This cam gives a stop switch's shaft two rest positions 60° apart and, once a trip has passed 40°, must drive it on to the second. Two opposed pins of 10 mm diameter with 5 mm round noses press toward the shaft axis, each with 52 N when its nose centre is 28 mm out and 3.5 N/mm more as it lifts; their sleeves begin 32 mm from the axis, and greased tripping should take 3 to 4.5 N m. The shaft is 12 mm with a 4 mm key standing up to 7.5 mm from the axis, which in the tripped position lies 142° anticlockwise of the pin line seen from the lever side, ready being 60° clockwise of tripped; the cam's faces also limit a 4.5 mm axial stroke between two stops 17.2 mm apart, the pin axis lying 10 mm from the outer one, and a cord can drive it against its end of turn with 12 N m, 2,000 cams being needed a year.

Stroke and stops fix the thickness: 17.2 - 4.5 = 12.7 mm, which keeps the pin axis on the cam throughout.

Two lobes stand opposite each other, each between two seats of 5 mm radius that match the pin noses. The flanks start at a 26° pressure angle and lift the pins about 6.2 mm. They meet in a crest of only 3 mm radius, so friction can hold the cam only near 30°, by estimate up to 37° with dry grease. Halfway up, 2 × 63 N × 31 mm × 0.76 gives 3.0 N m with greased friction, and other rubbing adds to it.

The large sectors reach 31.5 mm radius. Their straight flanks stop against the pins' sides at both ends of turn, with 12 N m / (2 × 29.5 mm) = 200 N on each.

16MnCr5 is case hardened against the sliding noses. The blank is laser cut, then held by two 9 mm holes while the outline is milled. The keyway is broached, and the bore ground after hardening.

CAD program (CadQuery, mm):

```python
"""Detent cam. Two pointed lobes, each between two seats; the flanks of the large sectors stop against the pins' sides.

Drawn with the lever side up and the key toward +X; turned 142 degrees anticlockwise it stands as tripped, with the pin line along X.
"""

from math import atan2, cos, radians, sin, sqrt, tan
import cadquery as cq

SWING = 60
PLAY, SEAT_BORE = 0.05, 12
KEY_W = 4
KEY_TO = 7.8
KEY_ANGLE = 142
KEYWAY = KEY_W + PLAY  # D10: the hubs slide on
CAM_T, CAM_R, SEAT_R, LOBE_ANGLE = 12.7, 31.5, 28, SWING / 2 - KEY_ANGLE
FLANK, LOBE_R, CREST_R = 26, 29.5, 3  # pressure angle at the seats; the flanks meet in a point, so from 34 degrees on, by estimate 37 with dry grease, the cam snaps home
FIXTURE_R, FIXTURE_D = 19, 9  # hold the cam while it is milled
PIN_BORE = 10


def turned(x, y, angle):
    a = radians(angle)
    return x * cos(a) - y * sin(a), x * sin(a) + y * cos(a)


def mirrored(point):
    return -point[0], point[1]


nose = PIN_BORE / 2
normal = turned(1, 0, SWING / 2 + FLANK)
seat = turned(SEAT_R, 0, SWING / 2)
touch = (seat[0] - normal[0] * nose, seat[1] - normal[1] * nose)
seat_mid = turned(SEAT_R - nose, 0, SWING / 2)
foot, tip = (turned(x, nose, SWING / 2) for x in (SEAT_R, sqrt(CAM_R**2 - nose**2)))

# the flank leaves the seat at a tangent and ends at the lobe's point
dx, dy = LOBE_R - touch[0], -touch[1]
bulge = tan((radians(SWING / 2 + FLANK - 90) - atan2(dy, dx)) / 2) / 2
flank_mid = (touch[0] + dx / 2 - dy * bulge, touch[1] + dy / 2 + dx * bulge)

half = (
    cq.Workplane("XY")
    .moveTo(LOBE_R, 0)
    .threePointArc(flank_mid, touch)
    .threePointArc(seat_mid, foot)
    .lineTo(*tip)
    .threePointArc((0, CAM_R), mirrored(tip))
    .lineTo(*mirrored(foot))
    .threePointArc(mirrored(seat_mid), mirrored(touch))
    .threePointArc(mirrored(flank_mid), (-LOBE_R, 0))
    .close()
    .extrude(CAM_T)
)
cam = half.union(half.rotate((0, 0, 0), (0, 0, 1), 180))
cam = cam.edges("|Z").edges(">X or <X").fillet(CREST_R)
cam = cam.edges("|Z").edges(">Y or <Y").fillet(1)
cam = cam.rotate((0, 0, 0), (0, 0, 1), LOBE_ANGLE)

keyed_bore = (
    cq.Workplane("XY")
    .circle(SEAT_BORE / 2)
    .extrude(CAM_T)
    .union(cq.Workplane("XY").box(KEY_TO, KEYWAY, CAM_T, centered=(False, True, False)))
)
fixture_holes = (
    cq.Workplane("XY")
    .polarArray(FIXTURE_R, LOBE_ANGLE + 90, 360, 2)
    .circle(FIXTURE_D / 2)
    .extrude(CAM_T)
)

result = cam.cut(keyed_bore).cut(fixture_holes)
```
